A locating pin hangs from a bracket, and the bracket from this part, which sits in an open-fronted housing and can be shimmed in and out.

Datum: the housing's inner back wall, its roof and its mid-plane.

- The cavity is 44 mm wide and 46 mm deep, front to back. Its upright back corners have a 4 mm radius. The cheeks are 7 mm thick and end 25 mm below the roof.
- A 5 mm shim pack lies on the back wall; up to 1.75 mm of it comes out. An M6 screw on the mid-plane, 12 mm below the roof, draws the part against it from the front. Its head and washer must stay inside the cavity.
- M5 × 16 screws on 1 mm washers pinch the part to one cheek, 14 mm below the roof, 14 and 29 mm from the back.
- The bracket's pack, 36 mm front to back and 18 wide, seats 38 mm below the roof, centred 24 mm from the back. Its M6 screw enters up to 15.2 mm, and its 6 mm dowels are 11 mm before and behind it.
- The pin takes 500 N sideways, tipping the bracket's seat by 32 N m.
- The same part serves two mirrored housings. Twenty a year.

The part has to slide without slop and hold good threads, so it is milled from 7075-T6 to 43.9 mm wide, 0.1 mm less than the cavity. Its top bears on the roof. With 1.75 mm of shims out, its back face lies 3.25 mm from the back wall, where square edges would foul the cavity's rounded corners by 0.02 mm a side. The upper body's two upright back edges therefore have a 1 mm chamfer, which clears them.

Front to back, the upper body is 32 mm and the foot 38 mm. The long foot backs the whole 36 mm pack. The short body leaves the draw screw's head and washer, 7.6 mm together, inside the cavity. The foot is 36 mm wide and 15 high.

The bracket's thread is 16.7 mm deep, and its drill point ends about 3 mm below the draw screw's clearance hole. The bracket's M6 screw must be of class 10.9 or better and tightened to 15 N m, for a preload of 12.5 kN. On a pack 18 mm wide the seat then starts to lift at 12.5 kN × 18 mm / 6 = 37.5 N m, a sixth above the tipping load; at 10 kN it would lift at 30 N m, which is too little.

The M5 threads are cut in both flanks although one pair is used at a time, so the part fits either housing.

CAD program (CadQuery, mm):

```python
"""Carrier: x runs forward from its back face, 5 mm in front of the housing's back wall; y is from the mid-plane; z is up, with the roof at z = 4."""

from math import radians, tan
import cadquery as cq

PITCH = 11
SCREW, SCREW_CLEAR = 6, 6.6
WASHER = (6.4, 12, 1.6)
DOWEL = 6
DOWEL_IN = 8
OFF_SIZE = 0.02  # a seat is so much under size for a pressed pin or key, and over it for a slip fit
DOWEL_SEAT = DOWEL - OFF_SIZE
THREAD_PITCH = {4: 0.7, 5: 0.8, 6: 1, 8: 1.25}
TAP_PAST = 1.5  # full thread beyond a screw's tip
RUN_OUT = 2
LEAD_IN, THREAD_MOUTH, REAM_STOCK, DRILL_ANGLE = 0.3, 0.5, 0.2, 140
LEAVES = {"Spacer": 3.25, "Coarse shim": 1, "Thick shim": 0.5, "Thin shim": 0.25}  # up to 1.75 comes out, in steps of 0.25
SLOT_PLAY = 0.1
NEST_W = 58
NEST_TOP = 12
NEST_ROOF = 8
NEST_CHEEK = 7
CARRIER_L, CARRIER_HEAD_L, CARRIER_FOOT_W, CARRIER_STEP_Z, CARRIER_BOTTOM = 38, 32, 36, -19, -34
CARRIER_BEVEL = 1  # clears the housing's rounded back corners with all shims out
DRAW_Z = -8
PINCH_WASHER = (5.3, 10, 1)  # ISO 7089: bore, outside, thickness
PINCH = 5
PINCH_L = 16
PINCH_Z = -10
PINCH_AT = (9, 24)
PIN_BRACKET_T = 10
PIN_SCREW_L = 30


def bore(at, out, *wall):
    """A round hole whose wall runs through these (diameter, depth) points; out points out of the material."""
    points = [(0, 0), *((d / 2, -depth) for d, depth in wall)]
    if points[-1][0]:
        points.append((0, points[-1][1]))
    cutter = cq.Workplane("XZ").polyline(points).close().revolve(360, (0, 0, 0), (0, 1, 0))
    return cutter.val().moved(cq.Plane(origin=at, normal=out).location)


def drill_point(d, start, end):
    return [(d, start), (d, end), (0, end + d / 2 / tan(radians(DRILL_ANGLE / 2)))]


def pilot(d):
    """The drill before a reamer."""
    return round(round(d, 1) - REAM_STOCK, 2)


def reamed(at, out, d, depth):
    return bore(at, out, (d + 2 * LEAD_IN, 0), (d, LEAD_IN), (d, depth), *drill_point(pilot(d), depth, depth + 1))


def tapped(at, out, d, depth):
    pitch = THREAD_PITCH[d]
    return bore(at, out, (d + 2 * THREAD_MOUTH, 0), (d, THREAD_MOUTH), (d, depth), *drill_point(d - pitch, depth, depth + RUN_OUT * pitch))


width = NEST_W - 2 * NEST_CHEEK - SLOT_PLAY
carrier = (
    cq.Workplane("XY", origin=(0, 0, CARRIER_STEP_Z))
    .box(CARRIER_HEAD_L, width, NEST_TOP - NEST_ROOF - CARRIER_STEP_Z, centered=(False, True, False))
    .edges("|Z and <X")
    .chamfer(CARRIER_BEVEL)
)
foot = cq.Workplane("XY", origin=(0, 0, CARRIER_BOTTOM)).box(
    CARRIER_L, CARRIER_FOOT_W, CARRIER_STEP_Z - CARRIER_BOTTOM, centered=(False, True, False)
)
carrier = carrier.union(foot)
carrier = carrier.cut(bore((CARRIER_HEAD_L, 0, DRAW_Z), (1, 0, 0), (SCREW_CLEAR, 0), (SCREW_CLEAR, CARRIER_HEAD_L)))

for x in PINCH_AT:
    for side in (-1, 1):
        carrier = carrier.cut(
            tapped((x, side * width / 2, PINCH_Z), (0, side, 0), PINCH, PINCH_L - PINCH_WASHER[2] - NEST_CHEEK + TAP_PAST)
        )

# The pin bracket's screw, on a washer, between two dowels
entered = PIN_SCREW_L - (PIN_BRACKET_T + WASHER[2]) - LEAVES["Spacer"]  # with all shims out
carrier = carrier.cut(tapped((CARRIER_L / 2, 0, CARRIER_BOTTOM), (0, 0, -1), SCREW, entered + TAP_PAST))
for x in (-PITCH, PITCH):
    carrier = carrier.cut(reamed((CARRIER_L / 2 + x, 0, CARRIER_BOTTOM), (0, 0, -1), DOWEL_SEAT, DOWEL_IN + 1))

result = carrier
```
